- Keeps a 128 kg counterweight off the walls of the steel column it rides in.
- Each wheel turns on a shoulder screw: Ø10 shoulder, 12 mm long, under a Ø16 head.
- The screw's axis is 20 mm from the wall it guides on. The wheel should stay about 2 mm clear when the weight hangs in the middle, as the welded column isn't quite straight.
- Behind the axis the weight's edge is 20 mm away.
- The weight hangs off centre, which presses some wheels on the wall with about 200 N.
- Speed 0.42 m/s, for about a third of the working day. No grease reaches it, and it should run quietly.
- 480 a year.

With no grease, the wheel has to be its own bearing. Acetal slides well on a hardened screw, runs quietly on painted steel, and spares the price of a ball bearing in each wheel.

A diameter of 36 mm puts the rim 2 mm from the wall, and 2 mm from the weight's edge behind. The wheel is 11.7 mm wide on a 12 mm shoulder, so the tightened screw can't pinch it. The bore is 10.1 mm for free running.

At 200 N the pressure in the bore is 200 / (10 × 11.7) = 1.7 MPa, at a sliding speed of 0.12 m/s. That product is high for dry acetal if it ran all day, but the lift moves only a third of the time. Wear is to be tested.

It is turned from rod. The rim has 1.5 mm chamfers.

The model, in CadQuery:

```python
"""Guide wheel."""

import cadquery as cq

WHEEL_D = 36
WHEEL_AXLE = 12
WHEEL_BORE = 10.1
WHEEL_W = WHEEL_AXLE - 0.3

result = (
    cq.Workplane("XY")
    .circle(WHEEL_D / 2)
    .circle(WHEEL_BORE / 2)
    .extrude(WHEEL_W)
    .faces("<Z or >Z")
    .edges(cq.selectors.RadiusNthSelector(1))
    .chamfer(1.5)
    .faces("<Z or >Z")
    .edges(cq.selectors.RadiusNthSelector(0))
    .chamfer(0.5)
)
```
